A freeze dryer's steel chamber, 504 mm in outside diameter and as cold as -50 °C, rests near its front end on this piece, which passes about 300 N to a painted steel stand at room temperature and must let little heat through. Taking the chamber's axis as datum, the stand's flat face has its top edge 297 mm below and two holes for M6 screws 320 mm below, 100 mm to either side; the axis leans 1° from square to that face. In front of the face there are 25 mm to the next steel part, and 150 pieces are needed a year.

The piece has to carry weight without carrying heat, so it is an acetal plate, 8 mm thick, cut flat from sheet. From shell to stand the heat crosses at least 45 mm of plastic: 0.31 × 0.0018 m² × 75 K / 0.045 m is about 0.9 W. The same shape in steel would pass well over 100 W.

The top is an arc of 252.05 mm radius over 52°, so the chamber lies in it and cannot roll off sideways. Across 8 mm the 1° lean amounts to only 0.14 mm, so the arc is cut square and needs no second set-up. The load then sits on one edge of the arc, not on the full 8 mm. That edge beds in until the strip is wide enough: at 10 MPa, well under acetal's yield of about 65 MPa, 221 × 0.14 mm carries the 300 N, and at 1° the edge gives only about 0.002 mm to make that strip.

The plate is 254 mm wide and laps 40 mm down the stand's face. That puts its two 6.6 mm holes 17 mm above the lower edge. All features are cut through from one side.

The part in FreeCAD (millimetres):

```python
"""Front saddle."""

from math import cos, radians, sin, tan
import FreeCAD as App
import Part
from FreeCAD import Vector

BOTH = (-1, 1)
FOOT_H = 5
PLINTH_H = 40
FLOOR = FOOT_H + PLINTH_H
CRADLE_H = 300
CRADLE_YS = (36, 422)
CLEAR_6 = 6.6
AXIS_Z = 643
FALL = 1  # the chamber leans back by so many degrees, so that meltwater runs to the drain
BORE_R = 250
WALL = 2
MOUTH_Y = -12
SHELL_R = BORE_R + WALL
SADDLE_T, SADDLE_R, SADDLE_ANGLE, SADDLE_LAP, SADDLE_SCREWS = 8, 290, 26, 40, (100, 23)


def axis_z(y):
    """The height of the chamber's axis."""
    return AXIS_Z - (y - MOUTH_Y) * tan(radians(FALL))


which = 0

axis_h = axis_z(CRADLE_YS[which])
corner_x = SADDLE_R * sin(radians(SADDLE_ANGLE))
corner_y = -SADDLE_R * cos(radians(SADDLE_ANGLE))
base = FLOOR + CRADLE_H - SADDLE_LAP - axis_h
screw_y = FLOOR + CRADLE_H - SADDLE_SCREWS[1] - axis_h

points = [(0, 0), (-corner_x, corner_y), (-corner_x, base), (corner_x, base), (corner_x, corner_y), (0, 0)]
outline = Part.makePolygon([Vector(x, y, 0) for x, y in points])
plate = Part.Face(outline).extrude(Vector(0, 0, -SADDLE_T))

shell = Part.makeCylinder(SHELL_R + 0.05, SADDLE_T, Vector(0, 0, -SADDLE_T))
screws = [
    Part.makeCylinder(CLEAR_6 / 2, SADDLE_T, Vector(s * SADDLE_SCREWS[0], screw_y, -SADDLE_T))
    for s in BOTH
]

result = plate.cut([shell] + screws)
Part.show(result)
```
